Two of these hold up a lift deck while somebody works beneath it. Each swings through 90 degrees on a 12 mm shoulder screw, 16 mm long. Measured from that pivot, the chassis beam's top is 34 mm below; the deck's cross tube, 60 mm wide, comes down with its centre 30 mm to one side and has to rest with its underside 384 mm above. Fully raised, the tube stands at 426 mm, and the prop must swing in below it. Deck and tray weigh 5 kN together, but a forgotten 3 t load, standing evenly on the deck, must not crush anything: that makes 17 kN a prop. It may not fold while loaded, and the screw must carry none of the load. It lies flat on the beam when not in use. 24 a year.

The safest prop is one the load itself keeps upright. The shank stands directly under the tube, 30 mm past the pivot, with its heel on the beam, so the weight runs straight down. The 12.5 mm pivot hole leaves the screw loose and unloaded.

A fork at the top, 64 mm wide for the 60 mm tube, has horns 30 mm high. With the tube between them the prop can't swing out until the deck is raised again. They end at 414 mm, 12 mm below the raised tube, and their chamfered corners guide it in. As the prop swings, the outer horn's corner, 74 mm past the pivot, rises to 421 mm, so it passes under the tube with 5 mm to spare.

The shank is 40 x 15 mm: 17 kN gives 28 MPa, and at 418 mm long it would buckle only at about 130 kN. S235 is ample.

Everything lies in one plane, so the laser cuts it from 15 mm plate. The fork's base also reaches 34 mm past the pivot line, as the heel does, and becomes the toe on which the folded prop rests level.

The part in build123d (millimetres):

```python
"""Service prop."""

from functools import cache
from build123d import *

RAIL_H = 30
WHEEL_D = 200
AXLE_Z = RAIL_H + WHEEL_D / 2
BEAM_H = 120
BEAM_TOP = AXLE_Z + BEAM_H / 2
PROP_X = 400
PROP_Z = 224
PROP_SEAT_Z = 608
PROP_W = 40
PROP_T = 15
PROP_FORK, PROP_HORN, PROP_HORN_LEAD, PROP_EAR_R = 64, (30, 18), 6, 20  # the fork's width; a horn's height and width
PROP_HOLE = 12.5
DECK_CROSS_X = 430


@cache
def make_service_prop():
    """It lies along x on the toe of its fork. Raised, heel, shank and seat stand plumb under the cross tube, past the pivot."""
    heel, seat, middle = PROP_Z - BEAM_TOP, PROP_SEAT_Z - PROP_Z, DECK_CROSS_X - PROP_X
    high, wide = PROP_HORN
    with BuildPart() as prop:
        with BuildSketch() as outline:
            with Locations((-heel, middle)):
                Rectangle(heel + seat, PROP_W, align=(Align.MIN, Align.CENTER))
            Circle(PROP_EAR_R)
            with Locations((seat + high, -heel)):
                Rectangle(high + PROP_W, heel + middle + PROP_FORK / 2 + wide, align=(Align.MAX, Align.MIN))
            with Locations((seat, middle)):
                Rectangle(high, PROP_FORK, align=(Align.MIN, Align.CENTER), mode=Mode.SUBTRACT)
            chamfer(outline.vertices().group_by(Axis.X)[-1].sort_by(Axis.Y)[1:], PROP_HORN_LEAD)
            fillet(outline.vertices().filter_by_position(Axis.X, seat - PROP_W - 1, seat - PROP_W + 1), 10)
        extrude(amount=PROP_T)
        Hole(PROP_HOLE / 2)
    return prop.part


result = make_service_prop()
```
